- Closes the gap between a lidar and the deck it stands through, against plaster dust and splashes from above.
- Lidar: 77 mm square with 12 mm corner radii, upright sides.
- Deck: 1.5 mm sheet with an opening 83 mm square and 15 mm corner radii, concentric with the lidar.
- A flat bracket lies against the deck's underside and carries the seal from below.
- The seal goes in from above once the lidar is in place, and comes out again for service.
- No load but its own squeeze; 5 to 35 °C.
- 50 a year.

The gap is an even 3 mm all round, so a flat ring cut from sheet fills it and needs no mould. I choose EPDM because it stays elastic in damp air and can be pushed in again after service.

The ring is 0.3 mm oversize on both edges: 83.6 mm outside and 76.4 mm inside, with corner radii that follow. Its band is therefore 3.6 mm wide in a 3 mm gap, squeezed by a sixth. That holds it without glue.

At 2 mm thick it rests on the bracket, fills the 1.5 mm sheet and stands 0.5 mm proud. The cut edge of the deck is covered over its full thickness, and there is a lip to lift the seal by.

CAD program (CadQuery, mm):

```python
"""Lidar seal."""

import cadquery as cq

LIDAR_W = 77
LIDAR_R = 12
LIDAR_GAP = 3
LIDAR_SEAL_T, LIDAR_SQUEEZE = 2, 0.3  # the seal fills the gap round the lidar


def round_lidar(gap):
    width = LIDAR_W + 2 * gap
    return (
        cq.Workplane("XY")
        .rect(width, width)
        .extrude(LIDAR_SEAL_T)
        .edges("|Z")
        .fillet(LIDAR_R + gap)
    )


def make_lidar_seal():
    return round_lidar(LIDAR_GAP + LIDAR_SQUEEZE).cut(round_lidar(-LIDAR_SQUEEZE))


result = make_lidar_seal()
```
